- Holds the magnets of a drone motor's outer rotor and closes their magnetic circuit.
- Datum: the motor's mounting face, z up.
- Fourteen arc magnets, 0.69 g each, are glued inside. Their backs lie at radius 16.95 mm, from z = 8.5 to 23.5.
- Each magnet is 5.1 mm wide and passes about 1.0 T on average. Half of its flux goes each way round.
- An aluminium cap closes the top: spigot 34.96 mm across from z = 24 to 26, then a rim that will be turned to match the ring's outside.
- Motor leads pass below, up to z = 4.8.
- 12,900 rpm, outdoors. Every gram counts.
- 48,000 a year.

The flux must return through this ring, so it is mild steel, S235. It is turned from tube to save metal, and coated against rust.

Flux sets the wall. Half a magnet is 2.55 mm wide at 1.0 T, and through a 1.55 mm wall that becomes 1.65 T, close to where mild steel saturates. A thinner wall would lose torque; a thicker one would only add mass. With a 34 mm bore, the outside is 37.1 mm.

Above the magnets, at z = 23.8, the bore steps out to 35 mm and takes the cap's spigot with 0.02 mm of glue all round. The wall may be thinner there, as it carries no magnet.

The ring starts at z = 7, which covers the magnets' lower ends and clears the leads by 2.2 mm. Each magnet pulls outward with about 20 N at full speed, and the closed ring holds it.

The model, in build123d:

```python
"""Rotor ring."""

import math
from build123d import *

BELL_D = 37.1
RING_BORE, RING_Z, RING_TOP, RING_CHAMFER = 35, 7, 26, 0.2
MAGNET_SEAT, RING_STEP = 34, 23.8  # below the cap's spigot the wall is thicker: it carries half a pole's flux at 1.7 T or less
LEAD_IN = 0.3


def rounded(corners, radius=0):
    """A face through corners (x, y) or (x, y, radius)."""
    spots, arcs = [Vector(c[0], c[1]) for c in corners], []
    for k, corner in enumerate(corners):
        r, at = corner[2] if len(corner) > 2 else radius, spots[k]
        back, on = (spots[k - 1] - at).normalized(), (spots[(k + 1) % len(spots)] - at).normalized()
        half = math.acos(back.dot(on)) / 2
        arcs.append((at + back * (r / math.tan(half)), at + (back + on).normalized() * (r / math.sin(half) - r), at + on * (r / math.tan(half))))
    edges = []
    for before, arc in zip(arcs[-1:] + arcs, arcs):
        if (arc[0] - before[2]).length > 1e-6:
            edges.append(Edge.make_line(before[2], arc[0]))
        if (arc[2] - arc[0]).length > 1e-6:
            edges.append(Edge.make_three_point_arc(*arc))
    face = Face(Wire(edges))
    return face if face.normal_at().Z > 0 else -face


def turned(profile):
    """A half section through (radius, z), ready to revolve about z."""
    return Plane.XZ * rounded(profile)


out, bore, seat, c = BELL_D / 2, RING_BORE / 2, MAGNET_SEAT / 2, RING_CHAMFER
with BuildPart() as ring:
    revolve(turned([(seat, RING_Z), (out, RING_Z), (out, RING_TOP - c), (out - c, RING_TOP), (bore + LEAD_IN, RING_TOP), (bore, RING_TOP - LEAD_IN), (bore, RING_STEP, c),
                    (seat, RING_STEP)]), Axis.Z)

result = ring.part
```
